An aircraft's removable arm plugs into this part, which passes its loads to two frame plates 32 mm apart. With x = 0 at the joint face and the frame toward −x, the arm brings a 23.95 mm shank 42 mm long keyed from below by a 3 mm pin at x = −13, a 20.6 mm connector 9.5 mm beyond it that meets a fixed half of 17.9 mm with a 23.9 x 2 mm flange, and a lock ring threaded M33 x 1.5 over 6.5 mm that seals on a 31 x 1.5 O-ring; a 6 mm wide latch turns on a 2.5 mm pin at x = −22.5, 15.8 mm above the axis, over a 4 mm spring at x = −15.5, and hooks the shank at x = −35.5. Both plates have M3 screws at x = −77.5 and −92.5, 9 mm to each side, the lower one also 3 mm dowels at x = −85, 12 mm to each side; a plug of 15.5 x 8.2 mm must pass through, on four of the six arms an 8 mm antenna jack hangs at x = −20 with a 1.5 mm lead back into the frame, and 80 N may press down 454 mm out from the face, in rain, on 1,800 pieces a year.

Most of what this part does is round and on one axis, so I turn it from 6061-T6 bar: the 24 mm seat, 54 mm deep, the M33 thread, the O-ring groove and the face that the arm is drawn against. Milling then squares the last 24 mm to 32 mm, to fit between the plates.

The body is a 31 mm barrel with a 38 mm head, which gives the latch its depth. The latch sits in a 6.3 mm groove with a window into the seat. An 18 mm way lets the plug through and widens to 25 mm behind.

Underneath are the jack's pocket, a 2.5 mm groove for its lead and a slot into the bore. The slot is the weakest section: 80 N × 521 mm = 42 N m on about 1,430 mm³ gives 29 N/mm², far below yield. On roots without an antenna it serves as a drain, but only for the bore behind the connector. Rain that enters by the latch's window creeps past the shank to the connector, whose flange shuts it off from the slot. So every root has a 3 mm hole from below into the seat at x = −47, 4 mm to one side of the axis, where it clears the lead's groove.

Key pin and dowels press into 2.98 mm holes. The plate screws run in M3 threads cut right through into the bore.

The model, in CadQuery:

```python
"""Arm root."""

import math
import cadquery as cq

GAP = 32
ROOT_L, BLOCK_L, HEAD_L = 97, 24, 26.5
ROOT_D, BARREL_D, HEAD_D = 44, 31, 38
WAY_D, ROOT_BORE, ROOT_BORE_L = 18, 25, 37  # a plug of 15.5 x 8.2 passes through
ROOT_HOLES = [(x, y) for x in (-92.5, -77.5) for y in (-9, 9)]
DOWEL_D = 3
DOWEL_SPOTS = [(-85, -12), (-85, 12)]
DOWEL_REAM = 6
PIN_D = 2.5
PIN_GRIP = 0.02
SEAT_D = 24
SEAT_L = 54
KEY_X = -13
LOCK_D = 33
LOCK_L = 6.5
ORING_D = 31
ORING_GROOVE_W = 3
PIVOT_X = -22.5
PIVOT_Z = 15.8
PIVOT_EARS = 13
PIVOT_SPOT = 5
GROOVE_W, GROOVE_X0, GROOVE_X1, GROOVE_R, GROOVE_FLOOR = 6.3, -37.5, -10.7, 1.6, 13.3
NOTCH_X1 = -29
SPRING_X = -15.5
SPRING_POCKET = 4.4
SPRING_FOOT = 12.9
ANTENNA_X = -20
JACK_D = 8
JACK_SEAT = -14
COAX_W, COAX_FLOOR, COAX_SLOT_X, COAX_SLOT_L, COAX_SLOT_W = 2.5, -13.8, -67, 9, 5  # the jack's lead is potted in a groove under the root
DRAIN_D, DRAIN_SPOT = 3, (-47, 4)  # between shank and connector's flange, beside the lead's groove


def tan(degrees):
    return math.tan(math.radians(degrees))


def bores(spots, d, z0, z1):
    """The room of plain holes along z."""
    return cq.Workplane("XY", origin=(0, 0, min(z0, z1))).pushPoints(spots).circle(d / 2).extrude(abs(z1 - z0))


def tapped_hole(d, pitch, depth, drilled):
    """The room of a blind hole that runs from z = 0 down, with its drill's point; here it is reamed for a dowel, not tapped."""
    core = (d - pitch) / 2
    return (
        cq.Workplane("XZ")
        .polyline([(0, 0), (d / 2, 0), (d / 2, -depth), (core, -depth), (core, -drilled), (0, -drilled - core * tan(20))])
        .close()
        .revolve(360, (0, 0, 0), (0, 1, 0))
    )


HEAD_X = -LOCK_L - ORING_GROOVE_W
DOWEL_SEAT = DOWEL_D - PIN_GRIP
PIN_SEAT = PIN_D - PIN_GRIP
DOWEL_PILOT = DOWEL_D - 0.2


def latch_pocket(x1, z, height):
    """The room of the latch's groove, from its inner end to x1 and from z up."""
    return (
        cq.Workplane("XY", origin=((GROOVE_X0 + x1) / 2, 0, z))
        .rect(x1 - GROOVE_X0, GROOVE_W)
        .extrude(height)
        .edges("|Z")
        .fillet(GROOVE_R)
    )


big, barrel, head, lock, groove = ROOT_D / 2, BARREL_D / 2, HEAD_D / 2, LOCK_D / 2, ORING_D / 2
seat, way, bore, step = SEAT_D / 2, WAY_D / 2, ROOT_BORE / 2, ROOT_BORE_L - ROOT_L
root = (
    cq.Workplane("XY")
    .polyline([(0, seat + 0.5), (0, lock - 1), (-1, lock), (-LOCK_L, lock), (-LOCK_L, groove), (HEAD_X, groove), (HEAD_X, head), (-HEAD_L, head),
               (-HEAD_L, barrel), (BLOCK_L - ROOT_L, barrel), (BLOCK_L - ROOT_L, big), (-ROOT_L, big), (-ROOT_L, bore + 0.5), (0.5 - ROOT_L, bore),
               (step, bore), (step + (bore - way) * tan(20), way), (-SEAT_L, way), (-SEAT_L, seat), (-0.5, seat)])
    .close()
    .revolve(360, (0, 0, 0), (1, 0, 0))
)
root = root.cut(cq.Workplane("YZ", origin=(-ROOT_L, 0, 0)).circle(ROOT_D).rect(GAP, GAP).extrude(BLOCK_L))
root = root.cut(bores(ROOT_HOLES, 3, -GAP / 2, GAP / 2))
dowel_hole = tapped_hole(DOWEL_SEAT, DOWEL_SEAT - DOWEL_PILOT, DOWEL_REAM, DOWEL_REAM + 1).rotate((0, 0, 0), (1, 0, 0), 180)
for x, y in DOWEL_SPOTS:
    root = root.cut(dowel_hole.translate((x, y, -GAP / 2)))
root = root.cut(bores([(KEY_X, 0)], DOWEL_SEAT, -head, 0))

# groove of the latch, window of its hook, pocket of its spring, and its pivot
root = root.cut(latch_pocket(GROOVE_X1, GROOVE_FLOOR, head))
root = root.cut(latch_pocket(NOTCH_X1, 0, GROOVE_FLOOR))
root = root.cut(bores([(SPRING_X, 0)], SPRING_POCKET, SPRING_FOOT, GROOVE_FLOOR))
pivot = cq.Workplane("XZ", origin=(PIVOT_X, 0, PIVOT_Z))
root = root.cut(pivot.circle(PIN_SEAT / 2).extrude(HEAD_D / 2, both=True))
for side in (1, -1):
    root = root.cut(pivot.workplane(offset=side * PIVOT_EARS / 2).circle(PIVOT_SPOT / 2).extrude(side * head))

# pocket of the antenna's jack, and the way of its lead; where there is no antenna, the slot is a drain
root = root.cut(bores([(ANTENNA_X, 0)], JACK_D, JACK_SEAT, -head))
root = root.cut(
    cq.Workplane("XY", origin=((ANTENNA_X + COAX_SLOT_X) / 2, 0, COAX_FLOOR))
    .slot2D(ANTENNA_X - COAX_SLOT_X + COAX_W, COAX_W)
    .extrude(-head)
)
root = root.cut(cq.Workplane("XY", origin=(COAX_SLOT_X, 0, 0)).slot2D(COAX_SLOT_L, COAX_SLOT_W).extrude(-head))

# drain of the seat, on every root
root = root.cut(bores([DRAIN_SPOT], DRAIN_D, -head, 0))

result = root
```
